A robot arm hangs sideways from the upright slide of a lifting column, on a box of two plates and four posts. This is the plate against the slide.

Datum: plate centre, x vertical, y across.
- Slide: flat face with four M6 threads on a 95 mm circle, at 45°. The plate must lie flat on it.
- Posts: four, 16 mm square, on the other side, with M6 end threads at x = ±48.5, y = ±57.5 mm.
- A sheet cover, 116 mm high and 140 mm wide outside, ends at the plate and should be flush with it.
- Three 6 mm leads pass through the middle to the column and need room to bend.
- Tilting moment about y: 80 Nm at rest, about 190 Nm at peak.
- Indoors, damp; visible edges grey.
- 1,500 a year.

The moment decides the thickness. Across the posts' 97 mm it puts 190 / (2 x 0.097) = 980 N on each post. Each post stands 28 mm from the nearest slide screw, so a strip about 40 mm wide bends with 27 Nm. At 8 mm thick that is 64 MPa, well inside what 6061-T6 takes.

The plate is milled from stock, 116 x 140 mm to match the cover, with 3 mm corners. The post screws come from the slide's side, so their heads are countersunk and lie 0.2 mm under the face; otherwise the plate would rock. The slide's own screws pass 6.6 mm holes from inside the box, before the front plate goes on.

A 70 mm hole in the middle gives the leads room to bend, and takes weight out where the plate carries little. Paint gives the grey edges.

The model, in CadQuery:

```python
"""Carriage rear plate. The front one takes the arm's foot; the rear one is bolted to the column's slide."""

import cadquery as cq

CLEAR = {2: 2.2, 2.5: 2.7, 3: 3.2, 4: 4.3, 5: 5.5, 6: 6.6}
CONE_HEAD = 2.24  # ISO 10642 head, in thread diameters
SUNK = 0.2  # a countersunk head lies this far under the face
FOOT_CIRCLE = 95
FOOT_BORE = 70
CARRIAGE, CARRIAGE_PLATE, CARRIAGE_CORNER = (116, 140), 8, 3
POST = 16
COVER_SHEET = 1.5
POST_GRID = (CARRIAGE[0] - 2 * COVER_SHEET - POST, CARRIAGE[1] - 2 * COVER_SHEET - POST - 6)

head = CONE_HEAD * 6 + 0.2
recess = SUNK - 0.1

result = (
    cq.Workplane("XY")
    .rect(*CARRIAGE)
    .extrude(CARRIAGE_PLATE)
    .edges("|Z")
    .fillet(CARRIAGE_CORNER)
    .faces(">Z")
    .workplane(origin=(0, 0, 0))
    .hole(FOOT_BORE)
    .polarArray(FOOT_CIRCLE / 2, 45, 360, 4)
    .hole(CLEAR[6])
    # countersunk screws into the posts
    .faces(">Z")
    .workplane(origin=(0, 0, 0))
    .rarray(*POST_GRID, 2, 2)
    .circle(head / 2)
    .cutBlind(-recess)
    .faces(">Z")
    .workplane(offset=-recess, origin=(0, 0, 0))
    .rarray(*POST_GRID, 2, 2)
    .cskHole(CLEAR[6], head, 90)
)
```
